This is one of two side walls of a mini drill press's column. From its lower front corner on the table (back, up), the table has slots 8 x 3 mm at 7 and 23 mm back. A 2 x 8 mm tapping screw comes up through the 3 mm table at 15 mm. The column web has tabs 12.2 x 3 mm, long side upright, at (7, 18) and (7, 87). The cap lies at 105 mm up, with a 10 x 3 mm slot at 12.5 mm back. A 2 mm lever wire turns at (17, 53), and a fixed 2 mm rod passes at (11.5, 40); each loads the wall with up to 35 N when a pupil forces the feed against its stop. Drilling lifts each wall with 5 N, acting 38 mm ahead of the corner. A battery box begins 30.2 mm back. 10,000 a year are wanted.

I cut the wall by laser from 3 mm plywood, 25 mm deep and 105 mm high. At the foot a toe, 5 mm long and 10 mm high, runs back almost to the battery box. It earns its place in tipping: 5 N at 68 mm from the heel, held by a screw 15 mm from it, is 23 N. Without the toe it would be 5 x 63 / 10 = 32 N.

Driven into the edge of plywood, a screw would part the plies. So a notch 1.3 mm wide lets its thread bite into the two flanks. The notch is 5.5 mm deep, and the screw reaches 5 mm.

Two tabs 8.2 mm wide press into the table and one of 10.2 mm into the cap. The lever turns directly in a 2.2 mm hole, where 35 N on 2 x 3 mm of wood is only about 6 MPa, so no bush is needed. The fixed rod has 2.1 mm.

The model, in build123d:

```python
"""Column side."""

from build123d import *

PLY = 3  # sanded laser ply; each batch is measured, and the slots are cut to its thickness
TAB_S, TAB_M, TAB_L = 8, 10, 12
TAB_GRIP = 0.2  # a tab is so much longer than its slot
TAB_LEAD = 0.3
FINGER = 2.2  # width of the spring finger at each end of a tab
SLIT, SLIT_ROOT, SLIT_FOOT = 0.2, 2, 2.5
TABLE_TOP = 20
COLUMN_X = 71
COLUMN_D = 25
COLUMN_H = 105
TOE_L, TOE_H, TOE_R = 5, 10, 1.5
FOOT_MID, FOOT_TAB_PITCH = (COLUMN_D + TOE_L) / 2, 16
NOTCH_W, NOTCH_H = 1.3, 5.5
WEB_X = 7  # middle of the web, behind the column's front
WEB_TAB_PITCH = 69
ROD_HOLE, PIVOT_HOLE = 2.1, 2.2
CROSS_X = 82.5
CROSS_Z = 60
PIVOT_X, PIVOT_Z = 88, 73
BOTH = (-1, 1)


def tab(width):
    """A tab that stands on y = 0, with a lead-in at both corners."""
    with BuildSketch() as sketch:
        Rectangle(width + TAB_GRIP, PLY, align=(Align.CENTER, Align.MIN))
        chamfer(sketch.vertices().group_by(Axis.Y)[-1], TAB_LEAD)
    return sketch.sketch


def slits(width):
    """Two L-shaped cuts that make spring fingers of a tab's ends."""
    with BuildSketch() as sketch:
        with Locations((width / 2 - FINGER - SLIT / 2, -SLIT_ROOT - SLIT / 2)):
            Rectangle(SLIT, SLIT_ROOT + PLY + SLIT, align=Align.MIN)
            Rectangle(SLIT_FOOT, SLIT, align=Align.MIN)
        mirror(about=Plane.YZ)
    return sketch.sketch


with BuildPart() as side:
    with BuildSketch() as outline:
        Rectangle(COLUMN_D, COLUMN_H, align=Align.MIN)
        Rectangle(COLUMN_D + TOE_L, TOE_H, align=Align.MIN)
        fillet(outline.vertices().group_by(Axis.X)[-1].sort_by(Axis.Y)[-1], TOE_R)
        with Locations((COLUMN_D / 2, COLUMN_H)):
            add(tab(TAB_M))
            add(slits(TAB_M), mode=Mode.SUBTRACT)
        with Locations(*[Location((FOOT_MID + s * FOOT_TAB_PITCH / 2, 0), 180) for s in BOTH]):
            add(tab(TAB_S))
            add(slits(TAB_S), mode=Mode.SUBTRACT)
        with Locations((FOOT_MID, 0)):
            Rectangle(NOTCH_W, 2 * NOTCH_H, mode=Mode.SUBTRACT)
        with Locations(*[(WEB_X, (COLUMN_H + s * WEB_TAB_PITCH) / 2) for s in BOTH]):
            Rectangle(PLY, TAB_L, mode=Mode.SUBTRACT)
        with Locations((PIVOT_X - COLUMN_X, PIVOT_Z - TABLE_TOP)):
            Circle(PIVOT_HOLE / 2, mode=Mode.SUBTRACT)
        with Locations((CROSS_X - COLUMN_X, CROSS_Z - TABLE_TOP)):
            Circle(ROD_HOLE / 2, mode=Mode.SUBTRACT)
    extrude(amount=PLY)

result = side.part
```
